- Closes the slit fingers of an aluminium hub on a steel shaft, so that the joint turns without play.
- Datum: the hub's flange face, z = 0, at the roots of the fingers.
- Fingers: six, 2 mm thick, 40 mm across outside, from z = 0 to 14. The shaft inside is 36 mm, of 17-4PH.
- Torque to pass: 50 N m at peak, both ways.
- Room: within 95 mm across, inside a circle of screw heads on the flange, and below z = 15. Above z = 10 only 85 mm across is free, inside a second circle of screw heads, which hang from the plate above and do not turn.
- It is tightened from the side, last of all, with the shaft already in place.
- It must keep its grip in an 80 °C bake.
- Quantity: 150 a year.

How hard must it squeeze? With friction of 0.15 at 18 mm radius, 50 N m needs 18.5 kN spread round the shaft, which is 18.5/2π = 2.9 kN of pull in the ring. One M6 stainless screw gives about 6 kN, so a ring with a single slit is enough.

The ring is turned from aged 17-4PH bar, then drilled, tapped and slit. It is the shaft's own steel, so both grow alike in the bake; an aluminium ring would grow more and loosen.

It is 14 mm high, as the fingers are, and 66 mm across. The screw crosses the 3 mm slit 24.5 mm from the axis, which leaves 1.2 mm between its hole and the bore. Its counterbore opens to the side for the key. Over the lowest 3 mm the bore is 1 mm wider, so the ring presses on the free part of the fingers and not on their stiff roots.

CAD program (CadQuery, mm):

```python
"""Turn clamp ring."""

import math
import cadquery as cq

COLLET_WALL = 2
SLIT_W = 3
RING_RELIEF = (1, 3)
RING_W = {4: 9, 5: 12, 6: 14}
OUTER_SEAL = (30, 42)
TURN_SHAFT_D = 36
OUTER_SHAFT_D = 25
INNER_SHAFT_D = 15
SHAFT_PLAY = 0.02  # a shaft is so much under the bores on it
CLAMPS = {"Turn": (TURN_SHAFT_D, 6), "Outer": (OUTER_SHAFT_D, 5), "Inner": (INNER_SHAFT_D, 5), "Pulley": (OUTER_SEAL[0], 4)}  # shaft and screw: 90, 44, 26 and 32 N m
CLEARANCE = {1.6: 1.8, 2: 2.4, 3: 3.4, 4: 4.5, 5: 5.5, 6: 6.6}
COUNTERBORE = {2: 4.2, 3: 5.8, 4: 7.5, 5: 9.5, 6: 11}


def ring_d(shaft, m):
    return shaft + 2 * COLLET_WALL + 4 * m + 2


def ring_screw(shaft, m):
    """The seat of the screw that draws a clamp ring's slit shut; its counterbore is open to the side."""
    x = shaft / 2 + COLLET_WALL + m / 2 + 1.5
    return (x, -math.ceil(math.sqrt(ring_d(shaft, m) ** 2 / 4 - (x + COUNTERBORE[m] / 2) ** 2)), RING_W[m] / 2)


def make_clamp_ring(shaft, m):
    """z = 0 lies at the roots of the fingers."""
    bore, (wider, relief), high, seat = shaft + 2 * COLLET_WALL + SHAFT_PLAY, RING_RELIEF, RING_W[m], ring_screw(shaft, m)
    outside = ring_d(shaft, m)
    profile = [(bore + wider, 0), (outside, 0), (outside, high), (bore, high), (bore, relief), (bore + wider, relief - wider / 2)]
    screw = cq.Workplane("XZ", origin=seat)
    return (
        cq.Workplane("XZ")
        .polyline([(d / 2, z) for d, z in profile])
        .close()
        .revolve(360, (0, 0, 0), (0, 1, 0))
        .cut(screw.circle(COUNTERBORE[m] / 2).extrude(outside))
        .cut(screw.circle(CLEARANCE[m] / 2).extrude(seat[1]))
        .cut(screw.circle(m / 2).extrude(-outside))
        .cut(cq.Workplane("XY").box(outside, SLIT_W, high, centered=(False, True, False)))
    )


result = make_clamp_ring(*CLAMPS["Turn"])
```
